- Job: keep the spray of a rotating brush down on the solar glass, and hands away from the bristles.
- Datum: the glass under the brush's axis, at mid-length. x runs along the brush, y to the rear, z up.
- Brush: 160 mm across, axis at z = 80, 300 rpm.
- Above it lies a flat beam 60 mm wide, from y = −5 to 55, underside at z = 178. It has M5 rivet nuts at (x, y) = (−600, 40), (−200, 10), (160, 40) and (600, 10). Their heads stand 0.6 mm proud.
- End plates: inner faces at x = ±662.
- A water pipe 10 mm across runs the whole length at y = −92, z = 88. It must lie under cover.
- Keep 50 mm above the glass, for module frames.
- The brush section floats on soft springs, so weight counts.
- Demineralised water, sun; 50 a year.

The hood carries no load and rides on a sprung section, so it is 0.8 mm 5052 sheet, cut by laser, folded and polished. Fifty a year don't pay for a forming tool.

Its flat top lies on the rivet nuts, 16.6 mm above the bristles. In front it slopes down to about z = 76, outside the water pipe, with 3 mm between them and 15 mm to the brush. At the rear a short 45° slope turns the spray down.

Thin sheet 1.3 m long would flutter and has sharp edges. Both long edges are therefore turned in by 8 mm, away from the hand, which also stiffens them. That makes four bends, all at a 3 mm inner radius, folded from the edges inward.

The length is 1,323 mm, which leaves 0.5 mm at each end plate. Four 5.5 mm holes match the rivet nuts.

The hood alone doesn't keep hands away from below or behind. Under its front edge 73 mm stay open, and at the rear the bristles lie bare up to z = 142. A longer skirt can't cure that, as a hand also passes through the 50 mm that the frames need. Both slopes therefore carry a warning against reaching in, from x = 150 to 450, where the brush motor doesn't hide it. It is a printed polyester label under a UV-proof film, stuck on after polishing. It is 30 mm high, as the rear slope has only 37 mm of flat. The two labels weigh about 5 g.

A label holds no hand back, so the brush may turn only while nobody is within 2 m. The robot's designer is asked to put this rule into the manual, and to have the operator stop the brush by remote control when somebody comes nearer.

The model, in OpenSCAD:

```openscad
// Hood. Its x, y and z are the brief's y, z and x. It is drawn against the beam, 0.6 mm above its place on the rivet nuts.

$fn = 96;

PLATE_T = 6;
SKIN_T = 0.8;
SECTION_HALF = 668;
INNER_HALF = SECTION_HALF - PLATE_T;
HOOD_TOP = 178;
HOOD_FRONT = -60;
HOOD_REAR = 58;
HOOD_R = 3;
HOOD_LIP = [-107, 77];
HOOD_TAIL = [88, 148];
HOOD_RETURN = 8;  // both long edges are turned in, away from the hand
SPINE_Y = 25;
HOOD_SCREWS = [[-600, SPINE_Y + 15], [-200, SPINE_Y - 15], [160, SPINE_Y + 15], [600, SPINE_Y - 15]];
eps = 0.01;

// The unit normal to the left of the line from a to b.
function normal(a, b) = [a.y - b.y, b.x - a.x] / norm(b - a);

// The arc of radius r about the centre of a bend, between the normals m and n.
function bend(centre, m, n, r) =
    let (turn = acos(m * n), steps = ceil($fn * turn / 360))
    [for (k = [0:steps])
        let (a = turn * k / steps)
        centre - r * [m.x * cos(a) - m.y * sin(a), m.x * sin(a) + m.y * cos(a)]];

// One face of the sheet, at a depth below the outer face; outer_r is the outer bend radius.
function face(points, depth, outer_r) =
    let (
        last = len(points) - 1,
        normals = [for (i = [0:last - 1]) normal(points[i], points[i + 1])]
    )
    concat(
        [points[0] + normals[0] * depth],
        [for (i = [1:last - 1])
            let (m = normals[i - 1], n = normals[i])
            each bend(points[i] + (m + n) * outer_r / (1 + m * n), m, n, outer_r - depth)],
        [points[last] + normals[last - 1] * depth]
    );

// The section of a folded sheet. The points follow its outer face, and every bend turns left.
module fold_section(points, t, r) {
    outer = face(points, 0, r + t);
    inner = face(points, t, r + t);
    polygon(concat(outer, [for (i = [len(inner) - 1:-1:0]) inner[i]]));
}

HOOD_SKIN = [HOOD_TAIL, [HOOD_REAR, HOOD_TOP], [HOOD_FRONT, HOOD_TOP], HOOD_LIP];  // the warning labels on both slopes are left off
TAIL_RETURN = normal(HOOD_SKIN[0], HOOD_SKIN[1]) * HOOD_RETURN;
LIP_RETURN = normal(HOOD_SKIN[2], HOOD_SKIN[3]) * HOOD_RETURN;
HOOD_FOLD = concat([HOOD_TAIL + TAIL_RETURN], HOOD_SKIN, [HOOD_LIP + LIP_RETURN]);

module hood() {
    difference() {
        linear_extrude(height = 2 * (INNER_HALF - 0.5), center = true)
            fold_section(HOOD_FOLD, SKIN_T, HOOD_R);
        for (p = HOOD_SCREWS)
            translate([p.y, HOOD_TOP + eps, p.x])
                rotate([90, 0, 0])
                    cylinder(d = 5.5, h = SKIN_T + 2 * eps);
    }
}

hood();
```
